A ring of 114.3 × 2.6 mm stainless tube ties the three legs of an underwater inspection frame together. It comes in three arcs, and this part ends an arc where it meets a leg's 15 mm bracket. Seen along the tube, the bracket has six 13.5 mm holes on a 180 mm circle, the first 30 degrees above the horizontal; the next arc is held from its other side by the same screws. The joint takes 2 kN sideways and about 1 kN m of bending when the frame is lowered over its guide studs. The tube must fill under water and run empty when lifted out, and no loose nut may fall into the pool. Six are needed a year.

The joint has to carry bending, pass water and hold its screws without nuts. A 20 mm disc of 304, laser-cut to 230 mm, welds straight to the stainless tube and is thick enough to tap.

Six M12 threads match the bracket's circle. At 1 kN m the most loaded screw pulls about 4 × 1,000 / (6 × 0.18) = 3.7 kN, which M12 carries easily.

The 109 mm bore is flush with the tube's inside, so no lip holds water back. A 10 mm vent and a 10 mm drain are drilled in from the rim, at 75 and 255 degrees. The exact top and bottom are taken by screws; 15 degrees to the side, each hole clears the nearest thread by about 12 mm.

CAD program (build123d, mm):

```python
"""Tapped ring flange."""

import math
from build123d import *

FLANGE_T = 20
RING_D = 114.3
RING_WALL = 2.6
RING_FLANGE_D, RING_FLANGE_PCD = 230, 180
RING_DRAIN_D, RING_DRAIN_ANGLES = 10, (75, 255)  # a vent and a drain in the flange at each end of an arc
LOW, HIGH = (Align.CENTER, Align.CENTER, Align.MIN), (Align.CENTER, Align.CENTER, Align.MAX)


def at_angle(radius, angle):
    return radius * math.cos(math.radians(angle)), radius * math.sin(math.radians(angle))


def pitch_circle(d, count, start=0):
    return [at_angle(d / 2, start + 360 * k / count) for k in range(count)]


def facing(point, normal):
    return Plane(point, z_dir=normal).location


def radial(radius, z, angles):
    return [facing((*at_angle(radius, a), z), (*at_angle(1, a), 0)) for a in angles]


def holes(d, spots=((0, 0),)):
    with Locations(*spots):
        Cylinder(d / 2, 1000, mode=Mode.SUBTRACT)


def bores(d, depth, places):
    with Locations(*places):
        Cylinder(d / 2, depth, align=HIGH, mode=Mode.SUBTRACT)


def round_bar(d, z0, z1, mode=Mode.ADD):
    with Locations((0, 0, z0)):
        Cylinder(d / 2, z1 - z0, align=LOW, mode=mode)


def disc(d, thickness, bore=0, *patterns):
    """Round plate; each pattern is a hole size with its spots."""
    with BuildPart() as part:
        round_bar(d, 0, thickness)
        for size, spots in [(bore, [(0, 0)])] * bool(bore) + list(patterns):
            holes(size, spots)
    return part.part


RING_HOLES = pitch_circle(RING_FLANGE_PCD, 6, 30)
screw_hole = 12

with BuildPart() as flange:
    add(disc(RING_FLANGE_D, FLANGE_T, round(RING_D - 2 * RING_WALL), (screw_hole, RING_HOLES)))
    bores(RING_DRAIN_D, RING_FLANGE_D / 2, radial(RING_FLANGE_D / 2, FLANGE_T / 2, RING_DRAIN_ANGLES))

result = flange.part
```
